We need the front frame of a tilting touch screen on a laboratory instrument. It carries the display and closes the screen's back shell. Measure from the middle of the lower edge, on the front face.

The display is bonded in from the front. Its glass is 124 x 181 mm and 1.2 mm thick, centred 104 mm up, and should end level with the frame. The module behind it is 106 x 164 mm and reaches 9 mm back.

The back shell is 146 x 208 mm and its rim meets the frame 3.5 mm behind the face. Six 2.9 mm thread-forming screws, 9.5 mm long, come from behind at x ±64.5 and y 16, 104 and 192. They pass through pads whose tops lie 9 mm behind the face, and their tips end 2 mm behind it. The shell's finger tab, 100 x 4 mm, comes forward through the upper edge.

Users tap with up to 3 N and wipe with 70% ethanol. Yearly need: 3,000.

The frame is a thin visible part with screw posts on its hidden side, which suits injection moulding. PC-ABS matches the job: stiff, tough and wipeable.

The glass lies in a recess 1.4 mm deep with 0.3 mm of play all round. Behind it the opening is 107 x 165 mm, which passes the module and leaves a ledge at least 8 mm wide for the bond. Taps on the glass therefore go into the frame and not into the module. The bond is a tape 0.2 mm thick, and the recess has room for it under the 1.2 mm glass, which so ends level with the frame. In a recess only as deep as the glass is thick, it would stand 0.2 mm proud. The ledge is still 2.1 mm thick.

Beside the glass about 10.6 mm of frame remains, and the six screws sit there, out of the display's way. Each has a 6.5 mm post reaching back to the shell's pad. The 2.4 mm pilot hole stops 1.2 mm short of the face, so nothing shows in front, and the screw reaches 7 mm into the post.

A notch with 0.4 mm of play lets the finger tab through. The front edge is rounded to 0.8 mm.

The part in CadQuery (millimetres):

```python
"""Bezel."""

from math import radians, tan
import cadquery as cq

PILOT = {2.2: 1.8, 2.9: 2.4, 3.5: 2.9}
SCREEN_W, SCREEN_H, SCREEN_T, BEZEL_T, BACK_WALL = 146, 208, 14, 3.5, 2.5
GLASS_W = 124
GLASS_H = 181
GLASS_T = 1.2
TAPE_T = 0.2  # bonds the glass to its ledge
PANEL_W = 106
PANEL_H = 164
TAB_W, TAB_T = 100, 4
SCREEN_SCREWS = [(x, y) for x in (-64.5, 64.5) for y in (16, 104, 192)]  # beside the glass


def peg(points, d, root, tip, draft=0.6):
    """Round bosses or cored holes, d across at the root and narrowing to the tip."""
    h = abs(tip - root)
    cone = cq.Solid.makeCone(
        d / 2,
        d / 2 - h * tan(radians(draft)),
        h,
        cq.Vector(0, 0, root),
        cq.Vector(0, 0, 1 if tip > root else -1),
    )
    return cq.Workplane("XY").pushPoints(points).eachpoint(lambda loc: cone.moved(loc))


def pilot(screw, mouth, bottom, points):
    """Cored holes in which a screw forms its thread."""
    return peg(points, PILOT[screw], mouth, bottom)


screen_plan = cq.Sketch().rect(SCREEN_W, SCREEN_H).vertices().fillet(2.5)

bezel = (
    cq.Workplane("XY", origin=(0, SCREEN_H / 2, -BEZEL_T))
    .placeSketch(screen_plan)
    .extrude(BEZEL_T, taper=2)
    .faces(">Z")
    .edges()
    .fillet(0.8)
)

centre = cq.Workplane("XY", origin=(0, SCREEN_H / 2, 0))
bezel = bezel.cut(centre.box(GLASS_W + 0.6, GLASS_H + 0.6, 2 * (GLASS_T + TAPE_T), combine=False))
bezel = bezel.cut(centre.box(PANEL_W + 1, PANEL_H + 1, 2 * BEZEL_T, combine=False))

# the YX plane faces down, with its x along the height of the screen
tab_slot = (
    cq.Workplane("YX", origin=(0, SCREEN_H + (5 - TAB_T - 0.4) / 2, 0))
    .rect(TAB_T + 0.4 + 5, TAB_W + 0.8)
    .extrude(BEZEL_T, taper=2)
)
bezel = bezel.cut(tab_slot)

bezel = bezel.union(peg(SCREEN_SCREWS, 6.5, -BEZEL_T, BACK_WALL - SCREEN_T + 2.5))
bezel = bezel.cut(pilot(2.9, BACK_WALL - SCREEN_T + 2.5, -1.2, SCREEN_SCREWS))

result = bezel
```
